When a thermocouple is changed, the new 3 mm probe has to find its well blind, deep inside a heater stem; this part leads it there. It stands in an aluminium platen, in a socket 8.15 mm across and 6 deep. From the socket's floor as zero, the well goes down, 3.2 mm wide with a 4.6 mm cone at its mouth. Higher up, a plate with an 8.6 mm hole lies between 210 and 236 mm, and the probe comes in through that hole, its tip rounded with a radius of 1 mm. The probe's own 8 mm collar rests with its underside at 220 mm. The foot sees 480 °C, in air, and 200 are needed a year.

A plain tube does this, in 6061 so that it can be brazed into the platen. Stock of 8 × 4 mm fits the socket. Its 4 mm bore lets the probe slide freely, yet is narrower than the well's 4.6 mm cone, so the tip always lands in the cone.

The tube is 217 mm long. It ends 7 mm inside the plate's hole, which keeps it centred within 0.3 mm, and 3 mm below the probe's collar, so it never holds the probe off its well. A 60° funnel, 7.5 mm wide, is turned in the top. The probe's axis can be at most 2.8 mm off in the 8.6 mm hole, and with the tube's 0.3 mm that makes 3.1 mm. The small flat left on the rounded tip reaches 0.5 mm further, to 3.6 mm, and still falls inside the funnel's radius of 3.75 mm. A square-ended probe could catch on the rim.

The part in build123d (millimetres):

```python
"""Probe guide."""

from build123d import *

TUBE_D = 8
TUBE_BORE = 4
GUIDE_L, GUIDE_CONE = 217, 7.5  # it ends in the plate's hole, in a funnel
UP = (Align.CENTER, Align.CENTER, Align.MIN)

with BuildPart() as guide:
    Cylinder(TUBE_D / 2, GUIDE_L, align=UP)
    with Locations((0, 0, GUIDE_L)):
        CounterSinkHole(TUBE_BORE / 2, GUIDE_CONE / 2, counter_sink_angle=60)

result = guide.part
```
